One side wall of a telescope's rocker carries the altitude drive on its outer face; 300 a year. Heights count from its bottom edge, and distances forward or back from the altitude axis, which is 723 mm up. There a 52 mm bearing housing passes through, under a 200 mm drive plate with four 4 mm screws at 72 mm radius. The drive's motor lies forward of the axis and 25° below level, midway between two of these screws. A cover over the drive takes four 3.5 mm screws in the wall: two lie 8 mm from the axis toward the motor and 115 mm to either side, and two lie 125 mm toward it and 108 mm to either side. The turntable below offers one M6 thread 150 mm back, and 305 mm of room each way. The front panel's edge meets the inner face 264.5 mm forward, with M6 threads at 90, 270 and 450 mm. A brace stands on the outer face 28 mm back, screwed at 120, 340 and 560 mm, and an M6 handle spans 0 to 120 mm forward at 430 mm. The tube can put 330 N on the shaft 19 mm inside the wall, and the drive 22 Nm. The wall is undone by hand for transport and meets dew.

I rout this from 25 mm fibreboard and lacquer it. The load is small for such a board, and the thickness leaves 9 mm on each side of the 6.6 mm bolt hole that runs down inside it.

That bolt has to be reached by hand. A round opening of 69 mm radius stands over it, cut flat 45 mm above the bottom edge, so the knob screw bears on a 45 mm sill and passes through it to the turntable.

The wall is 552 mm long at the foot, from 262 mm behind the axis to 290 mm in front, which takes in the front panel's joint. It narrows to a rounded top at 850 mm that still leaves about 126 mm from the axis to the edge. The housing's hole is 54 mm, so the drive plate can settle without binding in the wood. Brace screws are countersunk in the inner face, where the tube passes.

The model, in OpenSCAD:

```openscad
// Left panel.

$fn = 96;

CLEAR_5 = 5.5;
CLEAR_6 = 6.6;
BOARD = 25;
AXIS_H = 723;
SIDE_TOP = 850;
SIDE_REAR = -262;
SIDE_FRONT = 290;
FRONT_Y = 252;
BRACE_Y = -28;
SILL = 45;  // the wood under a knob screw
HAND_Y = -150;
HAND_H = 110;
HAND_R = 69;
HANDLE_SPAN = 120;
COVER_R = 117;
NOSE_W = 206;
LIP = 10;
NOSE_TILT = 65;
HOUSING_D = 52;
eps = 0.01;

CORNER_KNOBS = [for (h = [90, 270, 450]) [FRONT_Y + BOARD / 2, h]];
BRACE_SCREWS = [for (h = [120, 340, 560]) [BRACE_Y, h]];
HANDLE_WASHERS = [for (s = [-1, 1]) [60 + s * HANDLE_SPAN / 2, 430]];
EARS = [for (x = [2 - COVER_R, COVER_R - 2]) [x, -8]];
COVER_SCREWS = concat(EARS, [for (s = [-1, 1]) [s * (NOSE_W + LIP) / 2, -125]]);

// Arc of radius r that rounds corner c between its neighbours a and b,
// for a convex outline drawn counterclockwise.
function corner_arc(a, c, b, r, steps = 48) =
    let (
        u = (a - c) / norm(a - c),
        v = (b - c) / norm(b - c),
        half = acos(u * v) / 2,
        centre = c + (u + v) / norm(u + v) * r / sin(half),
        start = c + u * r / tan(half) - centre,
        from = atan2(start[1], start[0]),
        turn = 180 - 2 * half
    )
    [for (i = [0:steps])
        centre + r * [cos(from + turn * i / steps), sin(from + turn * i / steps)]];

// The board, with its upper corners rounded.
module side_outline() {
    corners = [[SIDE_FRONT, 550, 180], [220, 768, 120], [30, SIDE_TOP, 180], [-152, SIDE_TOP, 120]];
    base = [[SIDE_REAR, 0], [SIDE_FRONT, 0]];
    points = concat(base, [for (c = corners) [c[0], c[1]]]);
    n = len(points);
    linear_extrude(BOARD)
        polygon(concat(base, [
            for (i = [2:n - 1])
                each corner_arc(points[i - 1], points[i], points[(i + 1) % n], corners[i - 2][2])
        ]));
}

module hand_hole() {
    translate([0, 0, -eps])
        linear_extrude(BOARD + 2 * eps)
            intersection() {
                translate([HAND_Y, HAND_H]) circle(r = HAND_R, $fn = 192);
                translate([HAND_Y - HAND_R - 1, SILL]) square(2 * HAND_R + 2);
            }
}

// A drill's shape, down from the origin.
module pilot(d, depth) {
    rotate_extrude()
        polygon([[0, 0.5], [d / 2, 0.5], [d / 2, -depth], [0, -depth - 0.3 * d]]);
}

// Pilot holes for the drive's plate and cover, from the outer face.
module drive_pilots() {
    translate([0, AXIS_H, 0])
        rotate([180, 0, NOSE_TILT + 180]) {
            for (a = [45:90:315])
                rotate(a) translate([72, 0, 0]) pilot(2.8, 20);
            for (p = COVER_SCREWS)
                translate(p) pilot(2.5, 18);
        }
}

module side_knob() {
    translate([HAND_Y, -eps, BOARD / 2])
        rotate([-90, 0, 0])
            cylinder(d = CLEAR_6, h = SILL + 2 * eps);
}

module hole(d) {
    translate([0, 0, -eps]) cylinder(d = d, h = BOARD + 2 * eps);
}

// A through hole with a 90 degree countersink in the upper face.
module csk_hole(d, csk_d) {
    hole(d);
    translate([0, 0, BOARD - csk_d / 2])
        cylinder(r1 = 0, r2 = csk_d / 2 + eps, h = csk_d / 2 + eps);
}

module panel() {
    difference() {
        side_outline();
        hand_hole();
        side_knob();
        for (p = concat(CORNER_KNOBS, HANDLE_WASHERS))
            translate(p) hole(CLEAR_6);
        for (p = BRACE_SCREWS)
            translate(p) csk_hole(CLEAR_5, 10);
        translate([0, AXIS_H, 0]) hole(HOUSING_D + 2);
        drive_pilots();
    }
}

panel();
```
